We need the cover that closes the belt end of a screw compressor's air end. It carries the shaft seal and keeps two roller bearings in. Datum: the housing's end face on the male rotor's axis, x toward the female axis at 56 mm. The bearings' outer rings, 52 and 47 mm across, sit in open bores and end 9 and 10 mm below the face. Only the outer 3 mm of each ring may be touched. An oil jet enters from −x, 5.5 mm below the face, and must reach both bearings and the seal. The housing's wall between the bores has a slot for it at y 0, 6 mm wide and 8.5 mm deep from the face. The seal is 25 x 40 x 7 mm, on a 25 mm shaft at 2890 rpm. The housing has six M6 threads: x −27.2 and 83.2 at y ±22.8, x 28 at y ±35.5. After a stop the air end can fill to 10 bar. A pulley starts 21 mm outside the face. 400 a year.

One piece has to seal 10 bar, centre a seal and hold two rings, so it is milled from S235 flat bar: a plate 140 x 84 mm, 10 mm thick. An O-ring groove runs round both axes, inside the six screws. Up to its outer edge, less the shaft, the pressure acts on π × 30.8² + 56 × 61.6 − π/4 × 25² = 5940 mm², which makes 5.9 kN, or 1.0 kN a screw.

Two spigots reach down to 0.2 mm from the outer rings. The male one, 51.95 mm in its 52 mm bore, centres the seal on the shaft. The female one has 0.4 mm of play, so the two can't fight over the position. A 6 mm slot through the spigots lets the oil across.

The seal goes in from the oil side, against a 3 mm shoulder. Pressure on its ring, π/4 × (40² − 25²) × 1 MPa = 0.77 kN, then seats it instead of pushing it out.

The model, in CadQuery:

```python
"""Seal cover. The seal goes in from the oil side, and the pressure seats it on the outer shoulder."""

import math
import cadquery as cq

BOTH = (-1, 1)
GROOVE_WIDTH = 1.3
GROOVE_DEPTH = 0.75
CLEAR = {3: 3.4, 4: 4.5, 5: 5.5, 6: 6.6, 8: 9, 10: 11}
ROTOR_CENTRES = 56
COVER_R, COVER_T, COVER_BOLT_R, COVER_SEAL_R = 42, 10, 35.5, 29.5
FRONT_BEARING_Z = 117
INLET_END_Z = 141
SHOULDER = 3
MALE_BEARING, FEMALE_BEARING = (25, 52, 15), (20, 47, 14)  # bore, outside, width: ISO 15 series 02
LIP_SEAL = (40, 7)
OIL_SLOT_W = 6


def polar(radius, degrees):
    return radius * math.cos(math.radians(degrees)), radius * math.sin(math.radians(degrees))


def face_groove(shape, size, cord):
    """An O-ring's groove in a face, on both sides of the outline shape(size)."""
    half = GROOVE_WIDTH * cord / 2
    depth = GROOVE_DEPTH * cord
    return shape(size + half).extrude(depth).cut(shape(size - half).extrude(depth))


MESH_X = ROTOR_CENTRES / 2
ROTOR_AXES = [(0, MALE_BEARING), (ROTOR_CENTRES, FEMALE_BEARING)]
COVER_BOLTS = [(MESH_X + s * (MESH_X + x), s * y) for s in BOTH for x, y in (polar(COVER_BOLT_R, -40), polar(COVER_BOLT_R, 40), (-MESH_X, COVER_BOLT_R))]


def round_both(radius):
    """An outline round both rotor axes."""
    return cq.Workplane("XY", origin=(MESH_X, 0, 0)).slot2D(ROTOR_CENTRES + 2 * radius, 2 * radius)


SPIGOTS = [(x, outside - play, outside - 2 * SHOULDER, FRONT_BEARING_Z + width + 0.2 - INLET_END_Z) for (x, (_, outside, width)), play in zip(ROTOR_AXES, (0.05, 0.4))]
SEAL_SHOULDER_D, SPIGOT_SLOT_Z = 29, -2


def cover_plate():
    holes = cq.Workplane("XY").pushPoints(COVER_BOLTS).circle(CLEAR[6] / 2).extrude(COVER_T)
    return round_both(COVER_R).extrude(COVER_T).cut(holes).cut(face_groove(round_both, COVER_SEAL_R, 2))


r, depth = LIP_SEAL[0] / 2, LIP_SEAL[1]
cover = cover_plate()
for x, outside, bore, end in SPIGOTS:
    cover = cover.union(cq.Workplane("XY", origin=(x, 0, 0)).circle(outside / 2).circle(bore / 2).extrude(end))

oil_slot = (
    cq.Workplane("XY", origin=(-COVER_R, 0, -COVER_T))
    .box(COVER_R + ROTOR_CENTRES, OIL_SLOT_W, COVER_T + SPIGOT_SLOT_Z, centered=(False, True, False))
)
seal_bore = (
    cq.Workplane("XZ")
    .polyline([(0, 0), (r + 0.7, 0), (r, 0.7), (r, depth), (SEAL_SHOULDER_D / 2, depth), (SEAL_SHOULDER_D / 2, COVER_T), (0, COVER_T)])
    .close()
    .revolve(360, (0, 0, 0), (0, 1, 0))
)

result = cover.cut(oil_slot).cut(seal_bore)
```
